- Needed: 144,000 a year, twelve for each 415 V transfer switch.
- The screw that clamps each power terminal is live. Its head lies at the bottom of a well in the switch's moulded cover, and this part closes the well against tools and loose strands.
- From the cover's face, the well is 9.5 mm in diameter for 4.5 mm. Its outermost 1.5 mm flares to 9.8.
- Below that it narrows to 8.5 mm, which leaves a ledge about 0.5 mm wide. The screw's head is 6 mm below the ledge.
- The part goes in from outside once the screw is tight, and must not stand above the face.
- It carries no load but the shock of switching, over 6,000 cycles. The terminal beneath it runs warm at 250 A.

A soft plug that holds itself needs no thread or clip in the cover. It is moulded in silicone of 80 Shore A, which insulates and keeps its grip in the terminal's warmth.

- **Diameter:** 10.1 mm in a 9.5 mm well. The 0.6 mm of squeeze, about 6%, holds it through the switching shocks.
- **Height:** 4 mm, though the wide part of the well is 4.5 mm deep. It stops on the ledge, and stays 6 mm clear of the live head. Silicone keeps its volume, so where the well squeezes it from 10.1 to 9.5 mm it grows 13% longer, about 0.4 mm in all. A plug of the well's full 4.5 mm would stand that far above the face; one of 4 mm grows to about 4.4 and ends 0.1 mm below it.
- **Lower edge:** a 0.4 mm chamfer brings the end down to 9.3 mm, so it drops into the well before the squeeze begins.
- **Upper edge:** rounded to 1.5 mm.

The mould parts where the chamfer ends, at the full diameter, so neither half has an undercut.

The part in FreeCAD (millimetres):

```python
"""Screw bung. A plug of 80 Shore A, squeezed into the well over a terminal's screw, which is live.

Its inner end, which stops on the well's ledge, is z = 0; the cover's face is at z = 4.5."""

import FreeCAD as App
import Part
from FreeCAD import Vector

EDGE = 0.4  # chamfer on the lower edge
CLAMP_WELL = 9.5
BUNG_R = 1.5
BUNG_H = 4  # the well's squeeze lengthens it to about 4.4
BUNG_SQUEEZE = 0.6


def edges_at(shape, z):
    return [e for e in shape.Edges if abs(e.CenterOfMass.z - z) < 0.01]


bung = Part.makeCylinder((CLAMP_WELL + BUNG_SQUEEZE) / 2, BUNG_H)
bung = bung.makeFillet(BUNG_R, edges_at(bung, BUNG_H))
bung = bung.makeChamfer(EDGE, edges_at(bung, 0))

result = bung
Part.show(result)
```
